- Joins the tube of a robot leg link to the two bracket plates that hold the next joint's actuator.
- Datum: the tube's end face and centre line.
- Tube: aluminium, 48 mm outside, 3 mm wall, with a 5.1 mm radial hole 6 mm behind its end, parallel to the bracket plates.
- Bracket plates: 6 mm thick, 60 mm wide, inner faces 46 mm apart, centred on the tube. They begin 5.3 mm ahead of the datum. Each has, 11 mm ahead of it, two 5.5 mm holes at ±11.5 mm and two reamed 5.03 mm holes at ±22.5 mm.
- The joint axis lies 69 mm ahead, square to the plates. The actuator's round case begins 20 mm ahead.
- Loads: 120 N m about the joint axis; 370 N m about the tube's axis if a foot sticks.
- Dry indoor use; 12 a year.

The reamed holes tell me to carry the torque on dowels. On one plate they are 45 mm apart, so 120 N m gives 2.7 kN each. In 8 mm deep holes of 5 mm that is 67 MPa on the lug. The 370 N m twist, over 52 mm between the plates' middles, gives 3.6 kN a dowel, or 89 MPa. Both are easy for 6061-T6, which also welds. The weld's heat can lower its yield nearby to about 110 MPa. That is above each alone, but a stuck foot can bring both loads at once: at right angles they make 4.4 kN a dowel, or 111 MPa, and nothing is left over. The dowel holes, drawn 8 mm deep, must become 10 mm deep and take 14 mm dowels; that gives 89 MPa.

I mill the piece from solid. A lug of 46 x 56 x 12 mm fits between the plates and ends 17 mm ahead of the datum, clear of the case. M5 threads beside the dowels only clamp. Behind it, a 5 mm base joins lug and collar; the plates stop 0.3 mm short of it.

The tube goes into a 12 mm deep collar with 0.2 mm play and is welded to its rim. A radial dowel through collar and tube sets the angle first. A 12 mm hole vents the tube. The lug's holes are finished after welding, because the weld would pull them out of place.

CAD program (build123d, mm):

```python
"""Yoke base."""

from functools import cache
from build123d import *

PITCH = {3: 0.5, 4: 0.7, 5: 0.8, 6: 1}
RUN_OUT = 3  # pilot beyond a blind thread
LEAD_IN = 0.5
PEG_D = 5
PEG_L = 12
PEG_HOLE = 8
CASE_HALF = 23
PLATE_T = 6
LUG_H, LUG_TAP, LUG_SCREW_EDGE, LUG_PEG_EDGE = 12, 12, 16.5, 5.5
YOKE_X = 64
YOKE_W = 60
LUG_INSET = 2
YOKE_T = 5
TUBE_D = 48
TUBE_PLAY = 0.2
VENT_D = 12
COLLAR_D = 57
COLLAR_H = 12
UP = (Align.CENTER, Align.CENTER, Align.MIN)
DOWN = (Align.CENTER, Align.CENTER, Align.MAX)


def facing(at, way):
    """A place whose z points out of the face at that point."""
    return Location(Plane(origin=at, z_dir=way))


def tapped(size, depth, pilot=RUN_OUT):
    """The room of a tapped hole under z = 0: the thread at its major diameter, and the pilot beyond it."""
    with BuildPart() as hole:
        Cylinder(size / 2, depth, align=DOWN)
        Cylinder((size - PITCH[size]) / 2, depth + pilot, align=DOWN)
    return hole.part


def section(*points):
    """Half an outline about z, as (radius, height)."""
    with BuildSketch(Plane.XZ) as half:
        Polygon(*points, align=None)
    return half.sketch


YOKE_LUG_W = YOKE_W - 2 * LUG_INSET
YOKE_POINTS, YOKE_PEGS = ([(LUG_H / 2 - YOKE_X, side * (YOKE_LUG_W / 2 - edge)) for side in (1, -1)] for edge in (LUG_SCREW_EDGE, LUG_PEG_EDGE))
YOKE_LUG = (-CASE_HALF, CASE_HALF)
COLLAR_HOLE = facing((0, COLLAR_D / 2, -COLLAR_H / 2), (0, 1, 0))


def lug_holes(ends, base, points):
    """The mouths of holes in the two end faces of the lugs on a plate of that thickness."""
    return [facing((x, y, base + LUG_H / 2), (way, 0, 0)) for x, way in zip(ends, (-1, 1)) for _, y in points]


def collar():
    """The tube's socket under z = 0, with the hole of the dowel that clocks it."""
    r, b = COLLAR_D / 2, (TUBE_D + TUBE_PLAY) / 2
    with BuildPart() as socket:
        revolve(section((b, 0), (b, LEAD_IN - COLLAR_H), (b + LEAD_IN, -COLLAR_H), (r, -COLLAR_H), (r, 0)))
        with Locations(COLLAR_HOLE):
            Cylinder(PEG_D / 2, PEG_L, align=DOWN, mode=Mode.SUBTRACT)
    return socket.part


def yoke_lug(base):
    """The lug that the two bracket plates are dowelled and screwed to."""
    with BuildPart() as lug:
        with Locations((0, 0, base)):
            Box(2 * CASE_HALF, YOKE_LUG_W, LUG_H, align=UP)
        with Locations(*lug_holes(YOKE_LUG, base, YOKE_POINTS)):
            add(tapped(5, LUG_TAP), mode=Mode.SUBTRACT)
        with Locations(*lug_holes(YOKE_LUG, base, YOKE_PEGS)):
            Cylinder(PEG_D / 2, PEG_HOLE, align=DOWN, mode=Mode.SUBTRACT)
    return lug.part


@cache
def make_yoke_base():
    with BuildPart() as base:
        Box(2 * (CASE_HALF + PLATE_T), YOKE_W, YOKE_T, align=UP)
        add(yoke_lug(YOKE_T))
        Hole(VENT_D / 2)
        add(collar())
    return base.part


result = make_yoke_base()
```
